Needed: 4,000 a year of the upright rod on which a robot's sprung drive wheel slides up and down. Two rods work side by side, 72 mm apart.

- A linear ball bearing, 16 mm bore and 70 mm long, runs on each rod, 10 mm up and down from mid travel, for the robot's whole life.
- Below, the rod stands on an 8 mm steel plate; above, it carries a 4 mm steel bridge. The facing surfaces are 194 mm apart. Both have a reamed 12 mm hole on the rod's axis and are open to tools from their far side.
- The two rods must stay parallel after being taken out and refitted.
- The wheel presses with up to 217 N, 65 mm to the side of the rods, so each rod sees about 7 N m.
- Indoor dust, no regular greasing.

Balls running on the rod decide the material: soft steel would be grooved, so I take ready hardened and ground 16 mm shaft and machine only its ends. Bending is no issue, at 7 N m / 402 mm³ = 17 MPa.

Each end is turned down to a spigot 11.94 mm across, which drops into the 12 mm reamed hole with 0.06 mm of play. The holes, not the screws, then set the pitch and bring it back after service. The shoulders behind the spigots are 194 mm apart and bear on plate and bridge.

The spigots are 3 mm long, shorter than the 4 mm bridge, so a washer over the hole clamps the sheet and never lands on the rod's end. An M6 thread 16 mm deep in each end takes a screw from outside.

The part in CadQuery (millimetres):

```python
"""Guide rod."""

import cadquery as cq

PITCH = {3: 0.5, 4: 0.7, 5: 0.8, 6: 1, 8: 1.25}
SPIGOT_D, SPIGOT_PLAY = 12, 0.06  # the reamed hole, and the spigot's play in it
ROD_D = 16
ROD_LENGTH = 194


def tapped_end(d, depth, z, way):
    """Half section of a blind tapped hole, from the drill's point to its mouth at z."""
    core, drilled = (d - PITCH[d]) / 2, depth + 3 * PITCH[d]
    return [(r, z + way * h) for r, h in ((0, drilled + 0.6 * core), (core, drilled), (core, depth), (d / 2, depth), (d / 2, 0))]


def rod_end(size, spigot):
    """Half section of a rod's end, from its tip to the bar's surface; z = 0 is the face that bears."""
    r, face, bar = (SPIGOT_D - SPIGOT_PLAY) / 2, size / 2 - 0.3, size / 2
    return [(r - 0.3, spigot), (r, spigot - 0.3), (r, 0), (face, 0), (bar, face - bar)]


def spacer_rod(size, length, thread, depth, spigot):
    end = rod_end(size, spigot)
    profile = [
        *tapped_end(thread, depth, -spigot, 1),
        *((r, -z) for r, z in end),
        *((r, length + z) for r, z in reversed(end)),
        *reversed(tapped_end(thread, depth, length + spigot, -1)),
    ]
    return cq.Workplane("XZ").polyline(profile).close().revolve(360, (0, 0, 0), (0, 1, 0))


GUIDE_ROD = (ROD_D, ROD_LENGTH, 6, 16, 3)

result = spacer_rod(*GUIDE_ROD)
```
